A robot's wrist swings in a fork. One side hangs on a reducer; the other needs a hollow pivot, through which a fast 10 mm shaft brings the drive for the torch's rotation. Distances run outward from the wrist's machined face.

- Wrist: 58 mm face, 30 mm bore, four M4 threads on a 38 mm circle. The pivot is screwed on from outside.
- Fork bearing, 60 × 78 × 10 mm: at 5 to 15 mm. Its inner ring must be held both ways on the pivot; its outer ring is free to slide until it is bonded.
- Two sealed shaft bearings, 10 × 22 × 6 mm: at 1 to 7 and 12 to 18 mm.
- A pulley starts at 18 mm.
- Load: about 250 N across the pivot. The shaft runs at 5,600 rpm.
- Grease fills the wrist side; the pulley side must stay dry.
- 300 a year.

Three bearings have to share one axis within 18 mm of length, so I nest them: the fork bearing outside, the shaft bearings inside. The part is C45 steel, turned in two chuckings, then drilled and counterbored.

Outside, a 60 mm seat ends in a 64 mm collar at 15 mm. The collar holds the fork bearing's inner ring without reaching its outer one. A groove from 3.4 to 5 mm takes a snap ring on the other side. Inside, the two 22 mm seats are separated by an 18 mm land, 5 mm wide, which sets the bearings' spacing.

A 29.96 mm spigot, 4 mm long, centres the part in the wrist. The four M4 heads sink into 8 mm counterbores, 6 mm deep, clear of the pulley, and 4 mm of metal remains between them and the shaft bearings. The bearings' own seals hold the grease back, and the flat face against the wrist takes liquid gasket.

The part in FreeCAD (millimetres):

```python
"""Trunnion. Its two sealed bearings keep the wrist's grease off the pulley's belt; its joint with the wrist has liquid gasket."""

import math

import FreeCAD as App
import Part
from FreeCAD import Vector


def polar(radius, angle):
    return radius * math.cos(math.radians(angle)), radius * math.sin(math.radians(angle))


def ring(pcd, count, first=0):
    return [polar(pcd / 2, first + 360 * k / count) for k in range(count)]


CLEARANCE = {3: 3.4, 4: 4.5, 5: 5.5, 6: 6.6, 8: 9, 10: 11}
COUNTERBORE = {3: 6.5, 4: 8, 5: 10, 6: 11, 8: 15, 10: 18}

LEAD_IN = 0.5
PILOT_PLAY = 0.04  # comes off every spigot
BEARING_GRIP = 0.012  # the seats of outer rings are M7; journals are js5
TINE_INNER = 82
J5_RACE = (60, 78, 10)  # the fork bearing, 6812: a driver reaches the screws of the reducer's output, on the fork's other side, through its seat
TINE_RELIEF = 2  # in the near tine's round, so that the wrist enters the fork freely
J5_BEARING_X = TINE_INNER + TINE_RELIEF + J5_RACE[2]  # the outer ring slides to where the reducer places the wrist, and is bonded there
J5_SNAP_RING = (63, 1.5, 58.4)
J5_SNAP_GROOVE = 1.6
PULLEY_X = 97
BEVEL_CASE_X = (38, 79)
J6_MODULE = 1
J6_GEAR_TEETH = 80
J6_PINION_TEETH = 32
J6_SHAFT_X = J6_MODULE * (J6_GEAR_TEETH + J6_PINION_TEETH) / 2
MITRE_BACK = 24
CROSS_RACE = (10, 22, 6)
TRUNNION_PILOT_D = 30
TRUNNION_D, TRUNNION_COLLAR, TRUNNION_SPIGOT, TRUNNION_BORE = J5_RACE[0], 64, 4, CROSS_RACE[1] - BEARING_GRIP
TRUNNION_LENGTH = PULLEY_X - BEVEL_CASE_X[1]
TRUNNION_BOLTS, TRUNNION_BOLT_M, TRUNNION_BOLT_GRIP = ring(38, 4, 45), 4, 12


def turned(profile):
    """Revolves a profile of (diameter, height) about the Z axis."""
    points = [Vector(d / 2, 0, z) for d, z in profile]
    face = Part.Face(Part.makePolygon(points + points[:1]))
    return face.revolve(Vector(0, 0, 0), Vector(0, 0, 1), 360)


C = LEAD_IN
TRUNNION_SHOULDER = J5_BEARING_X - BEVEL_CASE_X[1]
TRUNNION_GROOVE = (TRUNNION_SHOULDER - J5_RACE[2] - J5_SNAP_GROOVE, TRUNNION_SHOULDER - J5_RACE[2])
TRUNNION_LAND = (J6_SHAFT_X + MITRE_BACK + 6 - BEVEL_CASE_X[1], TRUNNION_LENGTH - 6, 18)  # between the bearings: from, to, bore
TRUNNION_PROFILE = [
    # spigot
    (TRUNNION_PILOT_D - 2 * C, -TRUNNION_SPIGOT),
    (TRUNNION_PILOT_D - PILOT_PLAY, C - TRUNNION_SPIGOT),
    (TRUNNION_PILOT_D - PILOT_PLAY, 0),
    # journal, with the snap ring's groove
    (TRUNNION_D - 2 * C, 0),
    (TRUNNION_D, C),
    (TRUNNION_D, TRUNNION_GROOVE[0]),
    (J5_SNAP_RING[2], TRUNNION_GROOVE[0]),
    (J5_SNAP_RING[2], TRUNNION_GROOVE[1]),
    (TRUNNION_D, TRUNNION_GROOVE[1]),
    (TRUNNION_D, TRUNNION_SHOULDER),
    # collar
    (TRUNNION_COLLAR, TRUNNION_SHOULDER),
    (TRUNNION_COLLAR, TRUNNION_LENGTH),
    # bearing seats, and the land between them
    (TRUNNION_BORE + 2 * C, TRUNNION_LENGTH),
    (TRUNNION_BORE, TRUNNION_LENGTH - C),
    (TRUNNION_BORE, TRUNNION_LAND[1]),
    (TRUNNION_LAND[2], TRUNNION_LAND[1]),
    (TRUNNION_LAND[2], TRUNNION_LAND[0]),
    (TRUNNION_BORE, TRUNNION_LAND[0]),
    (TRUNNION_BORE, C - TRUNNION_SPIGOT),
    (TRUNNION_BORE + 2 * C, -TRUNNION_SPIGOT),
]

trunnion = turned(TRUNNION_PROFILE)

# The clearance holes of the screws, and the counterbores above the heads' seats
for x, y in TRUNNION_BOLTS:
    trunnion = trunnion.cut(Part.makeCylinder(CLEARANCE[TRUNNION_BOLT_M] / 2, TRUNNION_BOLT_GRIP, Vector(x, y, 0)))
    trunnion = trunnion.cut(Part.makeCylinder(COUNTERBORE[TRUNNION_BOLT_M] / 2, TRUNNION_LENGTH - TRUNNION_BOLT_GRIP, Vector(x, y, TRUNNION_BOLT_GRIP)))

result = trunnion
Part.show(result)
```
